- Purpose: one axle on which both legs of a 230 mm tin robot swing, 8.6° each way, about once a second.
- Positions from the middle, equal on both sides: a motor plate 0.6 mm thick with its outer face at 8.0 mm; then a hollow leg from 8.5 to 23.5 mm, with a bearing hole in each of its two walls. All holes will be made to suit the rod.
- The legs must not slide off, nor be clamped.
- Outside the legs, the space along the axis is free out to 33 mm from the middle.
- Worst load: a hand pushes one foot sideways with 20 N at the floor, 92 mm below the axis. Nothing may stay bent.
- A drop of oil at assembly, none later.
- 20,000 needed each year.

The sideways push sets the diameter. It bends the rod between leg and plate with 20 × 92 = 1,840 N mm. A 4 mm rod sees 1,840 / 6.28 = 293 MPa, which drawn C10C wire takes. At 3 mm it would be 694 MPa, and the rod would stay bent.

The rod runs at its full 4 mm through both plates and both legs, so there is no step where the bending is greatest. A short cone leads down to 3.6 mm at 23.7 mm from the middle.

There each end drops to a 2.5 mm seat for a pressed retaining ring. The ring stops on the shoulder, 0.2 mm clear of the leg, so pressing it hard cannot clamp the leg. The seat is 1.7 mm long and the whole rod 50.8 mm.

Cold heading extrudes both ends from the wire, with no turning.

The part in OpenSCAD (millimetres):

```openscad
// Hip rod.

$fn = 96;

LEG_X = 16;
LEG_W = 15;
HIP_D = 4;
PLAY = 0.1;
POINT = 0.2;
HIP_RING_SEAT = 2.5;
RING_L = 1.5;

HIP_RING_X = LEG_X + LEG_W / 2 + 2 * PLAY;
HIP_END = HIP_RING_X + RING_L + POINT;

// Outline of the rod, [radius, z], from its middle to one end.
HIP_ROD = [
    [HIP_D / 2, HIP_RING_X - POINT],
    [HIP_D / 2 - POINT, HIP_RING_X],
    [HIP_RING_SEAT / 2, HIP_RING_X],
    [HIP_RING_SEAT / 2, HIP_END - POINT],
    [HIP_RING_SEAT / 2 - POINT, HIP_END],
    [0, HIP_END]
];

// A pin that has this outline from its middle to each end.
module both_ways(half) {
    back = [for (i = [len(half) - 1 : -1 : 0]) [half[i][0], -half[i][1]]];
    rotate_extrude()
        polygon(concat(half, back));
}

both_ways(HIP_ROD);
```
